We need the fixed gear member of a small reducer: it holds 26 hard rollers, 2 x 17.8 mm, evenly on a 34 mm circle. Take z = 0 at its joint with the motor adapter.

The rollers lie from z = 4.65 to 22.45. The adapter's 34.19 mm boss enters to z = 4.6. Its foot is 35.4 mm wide up to z = 0.6, with an O-ring of 36 mm bore and 1 mm cord round it, to be squeezed to 0.8 mm. The housing's face is at z = 11; beyond it is a 38 mm recess, free to z = 22.5, where the ring's end must squeeze a second such O-ring to 0.8 mm.

M2.5 screws pass at (±11.25, ±18.2) and (±18.2, ±11.25), and 1.5 mm dowels at ±(8.4, 18.75). Motor screws with 5.5 mm heads drop past the corners at (±16.7, ±16.7), and a 2 mm key follows at (±15.5, ±15.5). The outline limit is 42 mm square.

The ring takes 21 N m, with about 150 N on the worst roller. Outside it is hosed down; inside it is greased. 1,000 a year.

Hard rollers pressing on narrow grooves call for steel, so this is 42CrMo4, blackened and oiled, which only slows rust. The blank is milled. One broach then cuts the bore and all 26 grooves together, which fixes their spacing in the tool, and the spigot and joint faces are ground from the grooves.

The 34.2 mm bore lies 0.1 mm outside the rollers' centres, so each groove wraps just under half a roller and leaves the rest free to mesh. The square body is 11 mm long. From there a 37.99 mm spigot runs on for 11.5 mm into the housing, so that the rollers are backed over their full length. It has 1.0 mm of wall behind each groove, and the end of that wall presses on the second O-ring.

A 38 mm counterbore, 0.8 mm deep, forms the outer wall and roof of the O-ring's gland. Corner reliefs of 7.5 mm clear the motor screws and the key.

CAD program (CadQuery, mm):

```python
"""Pin ring. The fixed gear, with a groove for each ring pin; z = 0 is the face that lies on the adapter."""

import cadquery as cq

FRAME = 42
RING_T = 11
RELIEF = 7.5
RELIEF_R = 3.5  # lets a key pass down to the motor's screws
RELIEF_EDGE_R = 0.5
EDGE = 0.2
LEAD_IN = 0.3
SCREW_SPACING = 22.5
SCREW_INSET = 2.8
SCREW_CLEAR_D = 2.7
DOWEL_D = 1.5
DOWEL_X, DOWEL_Y = 8.4, FRAME / 2 - 1.5 * DOWEL_D  # 1.5 diameters from the side, between spigot and screw
SPIGOT_PLAY = 0.01  # the ring to housing and adapter
LOBES = 25  # the ratio
RING_PINS = LOBES + 1
RING_PIN_PCD = 34
RING_PIN_D = 2
RING_BORE = 34.2
RECESS_D = 38
SPIGOT_D, SPIGOT_H = RECESS_D - SPIGOT_PLAY, 11.5  # the ring's, in the housing
GLAND_H = 0.8
SCREW_POINTS = [
    point
    for along in (-SCREW_SPACING / 2, SCREW_SPACING / 2)
    for out in (SCREW_INSET - FRAME / 2, FRAME / 2 - SCREW_INSET)
    for point in ((along, out), (out, along))
]
DOWEL_POINTS = [(DOWEL_X, DOWEL_Y), (-DOWEL_X, -DOWEL_Y)]


def waist(height):
    """The square of ring and housing, its corners relieved for the motor's screws and their key."""
    reliefs = (
        cq.Workplane("XY")
        .rarray(FRAME, FRAME, 2, 2)
        .rect(2 * RELIEF, 2 * RELIEF)
        .extrude(height)
        .edges("|Z")
        .fillet(RELIEF_R)
    )
    return (
        cq.Workplane("XY")
        .rect(FRAME, FRAME)
        .extrude(height)
        .cut(reliefs)
        .edges("|Z")
        .filter(lambda e: max(abs(e.Center().x), abs(e.Center().y)) > FRAME / 2 - 1e-4)
        .fillet(RELIEF_EDGE_R)
    )


height = RING_T + SPIGOT_H
ring = waist(RING_T).faces("|Z").edges().chamfer(EDGE)

# Spigot, O-ring gland, bore and pin grooves
spigot = cq.Workplane("XY").circle(SPIGOT_D / 2).extrude(height).faces(">Z").edges().chamfer(EDGE)
bore = (
    cq.Workplane("XZ")
    .polyline(
        [
            (0, 0),
            (RECESS_D / 2, 0),
            (RECESS_D / 2, GLAND_H),
            (RING_BORE / 2 + LEAD_IN, GLAND_H),
            (RING_BORE / 2, GLAND_H + LEAD_IN),
            (RING_BORE / 2, height),
            (0, height),
        ]
    )
    .close()
    .revolve(360, (0, 0, 0), (0, 1, 0))
)
grooves = (
    cq.Workplane("XY")
    .polarArray(RING_PIN_PCD / 2, 0, 360, RING_PINS)
    .circle(RING_PIN_D / 2)
    .extrude(height)
)
screws = cq.Workplane("XY").pushPoints(SCREW_POINTS).circle(SCREW_CLEAR_D / 2).extrude(RING_T)
dowels = cq.Workplane("XY").pushPoints(DOWEL_POINTS).circle(DOWEL_D / 2).extrude(RING_T)

result = ring.union(spigot).cut(bore).cut(grooves).cut(screws).cut(dowels)
```
